- Brings two hoses and a level switch into a waste bottle, and stands still while a screw collar turns round it.
- Datum: the bottle's rim. On the rim lies a soft gasket, 40 to 54 mm across, whose top is 1.7 mm above it.
- The collar is 54 mm inside. Its ceiling is 3.7 mm above the rim, with a 29.2 mm opening.
- Two push-in elbows sit in rubber grommets made for a 6 mm hole in a 1.5 mm wall, rim 9 mm. They stand 8.5 mm above their seat.
- The level switch has an M6 stem, a nut 10 mm across flats above and a 10 mm flange below.
- A shelf hangs 37 mm above the rim, and the bottle slides out under it. On the way the elbows pass under an M4 screw head that stands 2.2 mm below the shelf.
- Suction of 0.2 bar; infectious waste; dilute bleach.
- 500 a year.

Three fittings have to pass through a 29.2 mm opening, so their packing decides the shape. I set the elbows 10.4 mm apart and the switch in front of the gap between them. The grommets then clear each other by 1.4 mm and the nut by about 0.5 mm.

The part is a top hat, injection moulded in PP to stand waste and bleach. Its flange is 51.5 mm across and 2 mm thick, which fills the space between gasket and collar. The collar presses it down and the gasket seals it.

The upright is 28.6 mm at the flange and 28 mm at the top. That taper is the draft, and it leaves the collar 0.3 mm all round. Its side wall is 2 mm, but the roof is 1.5 mm, because the grommets' grooves need exactly that.

The roof lies 23.5 mm above the rim. With the elbows on it the top is at 32 mm, 5 mm below the shelf and 2.8 mm below the screw head, and the hoses stay well above the hand that turns the collar.

The model, in OpenSCAD:

```openscad
// Turret.

$fn = 96;

CAP_CEILING = 1.7;
TURRET_D = 28;
TURRET_TOP = 23.5;
TURRET_ROOF = 1.5;
TURRET_FLANGE_D = 51.5;
TURRET_WALL = 2;
ELBOWS = [[-5.2, 3.6], [5.2, 3.6]];
FLOAT_AT = [0, -5.8];
CAP_PORTS = [[6, ELBOWS], [6.2, [FLOAT_AT]]];
eps = 0.01;

r = TURRET_D / 2;
flange = TURRET_FLANGE_D / 2;
shoulder = CAP_CEILING + TURRET_WALL;
roof = TURRET_TOP - TURRET_ROOF;

// Direction of the outward normal of the edge from a to b, counterclockwise outline.
function normal_angle(a, b) = atan2(b[1] - a[1], b[0] - a[0]) - 90;

// Arc that rounds a convex corner between edges with normals at angles a0 and a1.
function fillet(corner, radius, a0, a1, steps = 24) =
    let (
        n0 = [cos(a0), sin(a0)],
        n1 = [cos(a1), sin(a1)],
        centre = [corner[0], corner[1]] - radius * (n0 + n1) / (1 + n0 * n1)
    )
    [for (i = [0:steps])
        let (a = a0 + (a1 - a0) * i / steps)
        centre + radius * [cos(a), sin(a)]];

// Round holes that reach to both sides of the plane z = 0.
module holes(d, points, reach = 8) {
    for (p = points)
        translate(p) cylinder(d = d, h = 2 * reach, center = true);
}

// A polygon of [x, y] or [x, y, fillet], counterclockwise.
module outline(corners) {
    n = len(corners);
    polygon([
        for (i = [0:n - 1])
            let (c = corners[i])
            each len(c) == 3
                ? fillet(c, c[2],
                         normal_angle(corners[(i + n - 1) % n], c),
                         normal_angle(c, corners[(i + 1) % n]))
                : [c]
    ]);
}

// A profile of [radius, z] or [radius, z, fillet], revolved about z.
module turned(profile) {
    rotate_extrude() outline(profile);
}

module turret() {
    difference() {
        turned([
            [0, CAP_CEILING],
            [flange, CAP_CEILING],
            [flange - 0.05, shoulder],
            [r + 0.3, shoulder],
            [r, TURRET_TOP, 1],
            [0, TURRET_TOP]
        ]);
        turned([
            [0, CAP_CEILING - eps],
            [r + 0.3 - TURRET_WALL, CAP_CEILING - eps],
            [r + 0.3 - TURRET_WALL, CAP_CEILING],
            [r - TURRET_WALL, roof, 0.6],
            [0, roof]
        ]);
        for (port = CAP_PORTS)
            translate([0, 0, TURRET_TOP]) holes(port[0], port[1]);
    }
}

turret();
```
